Carries a spindle's rear bearing and its fan cover. Datum: the aluminium housing's rear face and the axis; plus is into the housing.
- Housing: bore 49; M3 threads at ±17.5 across, ±21.5 high.
- Bearing 10 x 26 x 8, from -5 to 3; its outer ring must slide. A wave spring, 20 x 25.4, fills 2 mm behind it and pushes 65 N.
- A locknut, 14.8 diameter, turns from -5 to -14. Dust must not pass it.
- The cover rests at -10 on two M4 screws, ±27.5 across at axis height, whose tips reach -4.7.
- A 42 mm fan disc turns at -14.
- Air must reach duct mouths 27 to 32.5 out on both sides, from 10 below to 26 above the axis.
- 46 N radial load at 24,000 rpm; parts run 50 K above the room.
- 3,000 a year.

The bearing must slide but not rattle when warm. An aluminium seat would open by 26 x 11e-6 x 50 = 0.014 mm more than the bearing, so the seat is C45 steel. Bore and spigot are turned and then both ground in one chucking, which keeps the bearing true to the housing.

The 26 mm bore runs back to -7, leaving 2 mm for the spring. Behind it a 3 mm floor has a 15.4 mm hole round the locknut, a 0.3 mm gap a side that does not rub. Alone, the gap stops chips but lets fine dust through to the bearing. With a plain locknut and a 6000-2Z, which has only metal shields, the need to keep dust out is missed, so I ask the spindle's designer to change both. The locknut is to get a collar of 18 mm diameter from -5.5 to -6.5, as a labyrinth. The collar turns in the spring's room, 1 mm inside the spring and 0.5 mm clear of the bearing and the floor, and overlaps the floor by (18 - 15.4) / 2 = 1.3 mm. The seat goes on from behind, after the locknut, so the collar need not pass the hole. The bearing is to be one of the same 10 x 26 x 8 size with non-contact rubber seals on both sides, rated above 24,000 rpm; rubbing seals would run too fast. Both still leave fine gaps, so the need is met only once a spindle so built has run in dust and none has passed the locknut.

The 62 mm flange is 10 mm thick, but it would cover the duct mouths. It is cut to 50 mm across, except for two ears that hold the cover's M4 screws. The ears are 5 mm thick and stand 5 mm off the housing, so air passes beneath them. Scallops of 8 mm radius open their corners. The top and bottom are flat, 50 mm apart.

The part in build123d (millimetres):

```python
"""Rear seat."""

from build123d import *

CLEAR = {2.5: 2.9, 3: 3.4, 4: 4.5}
EDGE = 0.5
SLIP = 0.01
WIDTH = 68
REAR_BORE = 49
REAR_BEARING = (10, 26, 8)
REAR_Y = -5
SPRING_ROOM = 2  # also has room for the collar asked for on the locknut
SEAL_GAP = 0.3
SEAT_D, SEAT_AF, SEAT_T, SEAT_EAR, SEAT_SPIGOT, SEAT_SCREWS = 62, 50, 10, 5, 4, (35, 43)
SCALLOP_R, SCALLOPS = 8, (69, 24)
REAR_LOCK_D = 14.8
COVER_SCREWS = 55


def corners(across, along):
    return [(x * across / 2, y * along / 2) for x, y in ((1, 1), (-1, 1), (-1, -1), (1, -1))]


def half_section(outline):
    with BuildSketch(Plane.XZ) as section:
        Polygon(*[(d / 2, z) for d, z in outline], align=None)
    return section.sketch


def two_flats(across, start, length):
    with BuildPart() as waste:
        with Locations((0, 0, start)), PolarLocations(across / 2, 2, 90):
            Box(10, WIDTH, length, align=(Align.MIN, Align.CENTER, Align.MIN))
    return waste.part


COVER_HOLES = [(-COVER_SCREWS / 2, 0), (COVER_SCREWS / 2, 0)]
SEAT_REGISTER, SEAT_HOLE = REAR_BORE - SLIP, REAR_LOCK_D + 2 * SEAL_GAP
SEAT_OUTSIDE = [(SEAT_REGISTER - 2 * EDGE, SEAT_SPIGOT), (SEAT_REGISTER, SEAT_SPIGOT - EDGE), (SEAT_REGISTER, 0),
                (SEAT_D, 0), (SEAT_D, 0.3 - SEAT_T), (SEAT_D - 0.6, -SEAT_T)]
SEAT_BORE = [(REAR_BEARING[1] + 2 * EDGE, SEAT_SPIGOT), (REAR_BEARING[1], SEAT_SPIGOT - EDGE),
             (REAR_BEARING[1], REAR_Y - SPRING_ROOM), (SEAT_HOLE, REAR_Y - SPRING_ROOM), (SEAT_HOLE, -SEAT_T)]

# Air passes through the scallops and under the two ears that carry the fan cover.
with BuildPart() as seat:
    revolve(half_section([*SEAT_OUTSIDE[::-1], *SEAT_BORE]))
    add(two_flats(SEAT_AF, -SEAT_T, SEAT_T), mode=Mode.SUBTRACT)
    add(two_flats(SEAT_AF, SEAT_EAR - SEAT_T, SEAT_T), rotation=(0, 0, 90), mode=Mode.SUBTRACT)
    with Locations(*corners(*SCALLOPS)):
        Hole(SCALLOP_R)
    with Locations(*corners(*SEAT_SCREWS)):
        Hole(CLEAR[3] / 2)
    with Locations(*COVER_HOLES):
        Hole(4 / 2)

result = seat.part
```
